- Number needed: 3,000 a year.
- Pushed down by a thumb button, it unlocks a centrifuge rotor by spreading two pawls.
- Datum: rotor axis; z 0 at the underside of the handle's floor, where the pin must stop on its way up.
- Handle: floor 6 mm thick with a 4 mm hole; below it a 9.4 mm passage.
- Button: seats on the pin at z 29, with an M3 × 0.5 thread above, 8 mm deep.
- Pawls: pivots 10 mm from the axis, on opposite sides. Their teeth face each other across a 2.8 mm gap, top at z −33. Each must swing 18°.
- Travel: 12 mm. Thumb force: 60 N at most, with the pawls wedged at first. Friction is 0.3.
- Below lies a screw head, top at z −43, with a 4 mm hex socket 2.75 mm deep.
- Washing and steam at 121 °C.

The swing sets the diameter: each tooth face must stand 10 sin 18° + 1.4 = 4.5 mm from the axis, so the body is 9 mm.

The tip has two slopes. A nose at 12° to the axis comes first, because the pawls are wedged then: it turns each newton of thumb force into 0.9 N on each pawl. It opens each tooth by about 0.5 mm. A cone at 40° does the rest and keeps the whole tip to 10.2 mm, so the full diameter is between the teeth before the 12 mm stroke ends. Pressed fully, the blunt 0.8 mm point dips into the screw's socket and stays 0.75 mm off its bottom.

The shoulder from 9 to 3.9 mm is the upper stop. The stem has 0.1 mm of play in the floor.

It is turned from 420 and hardened up to the thread, which stays soft and tough. The stem is ground and the tip polished, since friction there is felt by the thumb.

CAD program (FreeCAD, mm):

```python
"""Release pin. Its origin is the shoulder that stops under the handle's floor."""

from math import radians, tan
import FreeCAD as App
import Part
from FreeCAD import Vector

SEAT_Z = 16
FLANGE_H = 19
RAMP_Z = 25
FLOOR_Z = 20
FLOOR_T = 6
STROKE = 12
CUP_DEPTH = 11
PIN_D, STEM_D = 9, 3.9
TIP_D, NOSE_D, NOSE_ANGLE, SPREAD_ANGLE = 0.8, 3.8, 12, 40  # the slim nose breaks the wedge, the cone then folds the pawls
STUD_D = 3
STUD_L = 7
RELIEF_D = 2.3
RELIEF_W = 1.3
PAWL_T = 7
CROSS_Z = FLANGE_H + SEAT_Z
HANDLE_Z = CROSS_Z + SEAT_Z
SPRING_Z, SPRING_L = HANDLE_Z + FLOOR_Z, STROKE + CUP_DEPTH
PIN_Z = SPRING_Z - FLOOR_T  # the pin's shoulder
PIN_L, STEM_L = PIN_Z - (RAMP_Z + PAWL_T), FLOOR_T + SPRING_L
NOSE_L = (NOSE_D - TIP_D) / 2 / tan(radians(NOSE_ANGLE))
TIP_L = NOSE_L + (PIN_D - NOSE_D) / 2 / tan(radians(SPREAD_ANGLE))

stud, relief, end = STUD_D / 2, RELIEF_D / 2, STEM_L + STUD_L
points = [(0, -PIN_L), (TIP_D / 2, -PIN_L), (NOSE_D / 2, NOSE_L - PIN_L), (PIN_D / 2, TIP_L - PIN_L), (PIN_D / 2, 0),
          (STEM_D / 2, 0), (STEM_D / 2, STEM_L), (relief, STEM_L), (relief, STEM_L + RELIEF_W), (stud, STEM_L + RELIEF_W),
          (stud, end - 0.4), (stud - 0.4, end), (0, end), (0, -PIN_L)]
profile = Part.Face(Part.makePolygon([Vector(x, 0, z) for x, z in points]))
pin = profile.revolve(Vector(0, 0, 0), Vector(0, 0, 1), 360)

result = pin
Part.show(result)
```
